Inside a camera ball, a small gearmotor hangs on a bracket whose foot stands on four printed plastic pads. Print scatter shifts the motor, and with it the distance between pinion and gear. This part sets that distance at assembly.

From the tilt axis's middle, in the pads' plane:
- Pads 10 mm across at x = −4 and 16, y = ±21 mm, each with an M3 screw in a knurled metal insert, 4 mm across and flush with the pad.
- Gap between pads and foot: 0.6 mm nominally, 0.3 mm more or less.
- The foot covers x = −10 to 29 and y = ±27 mm; its screw holes are 4 mm.
- Pinion load: up to 83 N, reversing.
- It is handled through the ball's open mouth, so loose bits are unwelcome.
- Warm, up to 70 °C; magnetic field.
- 20 robots a year.

The fitter measures the mesh and picks a thickness, so the part should be one flat piece from a set. The middle one is 0.61 mm stainless 304, a stock gauge; the others share its outline. Laser cutting gives them all from one drawing.

Four loose washers would do the same, but could drop into the ball and might be mixed. One sheet of 30 × 52 mm joins all four places at one thickness, so it adds no tilt to the bracket, though pads of unequal height still would. It reaches 5 mm past each screw, the pads' own radius, and therefore supports them nearly fully while staying under the foot.

The holes are 4 mm for M3 screws, which leaves play for lining up. But they are as wide as the pads' inserts, so the shim presses on plastic alone: the screws pull the inserts upward, and the warm pads creep until the screws slacken. Before the shims are cut, their holes must shrink to 3.4 mm, and the foot's likewise, so that the inserts are clamped metal to metal; 0.4 mm of play remains. Steel itself doesn't creep in the warm ball, and this grade is hardly magnetic. The corners are rounded to 3 mm.

The part in build123d (millimetres):

```python
"""Tilt shim."""

from math import acos, sin, tan
from build123d import *

SHEET_24 = 0.61
TILT_PAD_SPOTS = [(x, s * 21) for x in (-4, 16) for s in (1, -1)]
DOWN = (Align.CENTER, Align.CENTER, Align.MAX)
CUT = Mode.SUBTRACT


def four(x, y):
    return [(x, y), (-x, y), (-x, -y), (x, -y)]


def on_z(z, way=1):
    """The face at that z which looks along way; its points are (x, y) for +1 and (x, -y) for -1."""
    return Plane((0, 0, z), x_dir=(1, 0, 0), z_dir=(0, 0, way))


def path_of(points):
    """A closed run of lines (start, end) and arcs (start, middle, end). A third number rounds that corner or, if negative, chamfers it."""
    turns = []
    for before, here, after in zip([points[-1], *points], points, [*points[1:], points[0]]):
        p, size = Vector(*here[:2]), here[2] if len(here) > 2 else 0
        a, b = (Vector(*before[:2]) - p).normalized(), (Vector(*after[:2]) - p).normalized()
        if size > 0:
            half = acos(a.dot(b)) / 2
            turns.append([p + a * (size / tan(half)), p + (a + b).normalized() * (size / sin(half) - size), p + b * (size / tan(half))])
        else:
            turns.append([p - a * size, p - b * size] if size else [p])
    runs = []
    for turn, following in zip(turns, [*turns[1:], turns[0]]):
        runs += [tuple(turn)] * (len(turn) > 1) + [(turn[-1], following[0])] * ((turn[-1] - following[0]).length > 1e-6)
    return runs


def outline(points, plane=Plane.XY):
    """The sketch inside path_of(points), on a plane."""
    return plane * Face(Wire([Edge.make_line(*run) if len(run) == 2 else Edge.make_three_point_arc(*run) for run in path_of(points)]))


def holes(face, spots, d, depth):
    with Locations(face), Locations(*spots):
        Cylinder(d / 2, depth, align=DOWN, mode=CUT)


def plate(x, y, r=0, plane=Plane.XY, at=(0, 0)):
    """A rectangle of half sizes x and y with round corners."""
    return outline([(at[0] + u, at[1] + v, r) for u, v in four(x, y)], plane)


(x, y), (other, _) = TILT_PAD_SPOTS[0], TILT_PAD_SPOTS[-1]
with BuildPart() as shim:
    extrude(plate((other - x) / 2 + 5, y + 5, 3, at=((other + x) / 2, 0)), SHEET_24)
    holes(on_z(SHEET_24), TILT_PAD_SPOTS, 4, SHEET_24)

result = shim.part
```
